- Joins a crawler's suction pipe to the threaded cam-lock adapter that the station's hose clips onto.
- Datum: the socket's open face.
- Adapter: G2 male thread, 16 long, with a shoulder that comes up against the open face.
- Pipe: mild steel, 50 outside, 2 wall, on the same axis, joined for good; its end must stay clear of the adapter.
- Load: 2.3 kN along the axis when the hose snags, and 0.8 bar of suction.
- Oily water and grit inside, knocks outside.
- 40 a year.

A 2 mm pipe wall can't hold a G2 thread, so a thicker collar has to carry it. I turn it from heavy S235 tube, which welds to the mild steel pipe and is painted with it.

The outside is 68, which leaves about 4 mm round the thread. At the run-out groove, the thinnest section, 2.3 kN on 800 mm2 is only 3 MPa; the wall is there for knocks and for a wrench.

The thread is followed by a 6 mm wide run-out, so the tool can leave cleanly. The adapter's 16 mm then end 7 mm short of the pipe, which begins 23 mm in.

The other 21 mm are bored to 50.3, a slip fit that holds the pipe in line while it is welded. The weld is a fillet between the pipe and the end face, which has 5 mm of flat round the bore for it; the 3 mm chamfer outside that only takes off a corner that knocks would burr. Overall length is 44.

The part in build123d (millimetres):

```python
"""Riser socket."""

from build123d import *

LEAD_IN = 0.5
SOCKET_D = 68
SOCKET_L = 44
SOCKET_BORE = 50.3
SOCKET_THREAD = 20
G2 = 59.6


def half_section(points):
    """The face to revolve about z, from (radius, z) or (radius, z, chamfer)."""
    corners = []
    for k, p in enumerate(points):
        here = Vector(p[:2])
        if len(p) == 2:
            corners.append(here)
        else:
            corners += [here + (Vector(q[:2]) - here).normalized() * p[2] for q in (points[k - 1], points[(k + 1) % len(points)])]
    return Face(Wire.make_polygon([(c.X, 0, c.Y) for c in corners]))


def socket_section():
    thread, tube = SOCKET_THREAD, SOCKET_BORE / 2
    return half_section([(G2 / 2, 0), (SOCKET_D / 2, 0, 1), (SOCKET_D / 2, SOCKET_L, 3), (tube, SOCKET_L, LEAD_IN), (tube, thread + 3), (G2 / 2 + 0.2, thread + 3), (G2 / 2 + 0.2, thread - 3), (G2 / 2, thread - 3)])


with BuildPart() as socket:
    revolve(socket_section(), Axis.Z)

result = socket.part
```
